- Job: carry three swinging blades that trim grass along walls, at 3,000 rpm either way, inside a cage at a mower's tail.
- Datum: the underside of the motor hub's flange is z = 0; all below is negative.
- Hub: flange 45 mm across, with an 18 mm spigot down to z = -7 and three M4 threads at radius 17.5 (60, 180, 300 degrees). Button-head screws, 2.2 mm high, come from below.
- Blades: 35 x 18 x 0.6 mm, 2.4 g, with the eye 8 mm from one end. They must sweep 140 mm and lie between z = -11 and -10.4. Each turns on an M4 shoulder screw whose shoulder stops at z = -10; a blade that hits a stone must be able to fold right in.
- Cage: inner radius 75 mm, floor at z = -19.5.
- Motor torque: 0.13 N m at peak.
- Wet grass and grit. 30,000 a year.

The load is the blades' pull: 0.0024 kg x 314² x 0.0525 m = 12 N each. PA6-GF30 carries that easily and stands stones, and moulding gives the dished form in one shot.

- For a 140 mm sweep the pivots sit at radius 43, since a blade reaches 27 mm past its eye.
- The middle is a 3 mm plate against the hub's flange; outside it a cone drops the web to z = -9. The dish bridges the drop from the hub's flange to the blades: under a flat disc on the flange the bosses would hang down 7 mm, open to stones and winding grass; here they stand out 1 mm. The hub screws don't call for it: a folding blade reaches less than 29 mm from its pivot, and the nearest screw head begins 33.7 mm from it. They end at z = -5.2, 5 mm above the blades.
- An 18.2 mm bore centres the disc on the spigot.
- Three 10 mm bosses, 9 mm high, take M4 x 8 threaded inserts, so blades can be changed many times without wearing the plastic.
- At radius 53 the edge turns up 6 mm, which stiffens the thin web and leaves a smooth rim.

The part in FreeCAD (millimetres):

```python
"""Edge disc, the same way up as in the brief, whose z = 0 is z = 46 here."""

import math

import FreeCAD as App
import Part
from FreeCAD import Vector


def round_about(radius, angles):
    return [Vector(radius * math.cos(math.radians(a)), radius * math.sin(math.radians(a)), 0) for a in angles]


BLADE_Z = 35
EDGE_PIVOT_R = 43
THIRDS = (0, 120, 240)
DISC_SCREWS = round_about(17.5, (60, 180, 300))


def revolved(*profile):
    """The solid of revolution about z of a profile (r, z)."""
    points = [Vector(r, 0, z) for r, z in profile]
    face = Part.Face(Part.makePolygon(points + points[:1]))
    return face.revolve(Vector(0, 0, 0), Vector(0, 0, 1), 360)


def holes(at, d, mouth, floor):
    """Round holes that are d across."""
    low = min(mouth, floor)
    return [Part.makeCylinder(d / 2, abs(mouth - floor), p + Vector(0, 0, low)) for p in at]


HUB_FLANGE_Z = 46
HUB_SPIGOT_R = 9
pivot_r = EDGE_PIVOT_R

seat, rim, bore = BLADE_Z + 1, pivot_r + 10, HUB_SPIGOT_R + 0.1
web, pivots = seat + 1, round_about(pivot_r, THIRDS)

disc = revolved(
    (bore, HUB_FLANGE_Z - 3),
    (24, HUB_FLANGE_Z - 3),
    (33, web),
    (rim, web),
    (rim - 0.2, web + 6),
    (rim - 2.4, web + 6),
    (rim - 2.6, web + 3),
    (34, web + 3),
    (25, HUB_FLANGE_Z),
    (bore, HUB_FLANGE_Z),
)
boss = revolved((0, seat), (4.8, seat), (5, web + 0.5), (5, web + 3), (4.9, seat + 9), (0, seat + 9))
disc = disc.multiFuse([boss.translated(p) for p in pivots]).removeSplitter()
disc = disc.cut(holes(pivots, 5, seat, seat + 9))
disc = disc.cut(holes(DISC_SCREWS, 4.5, HUB_FLANGE_Z, HUB_FLANGE_Z - 3))

result = disc.removeSplitter()
Part.show(result)
```
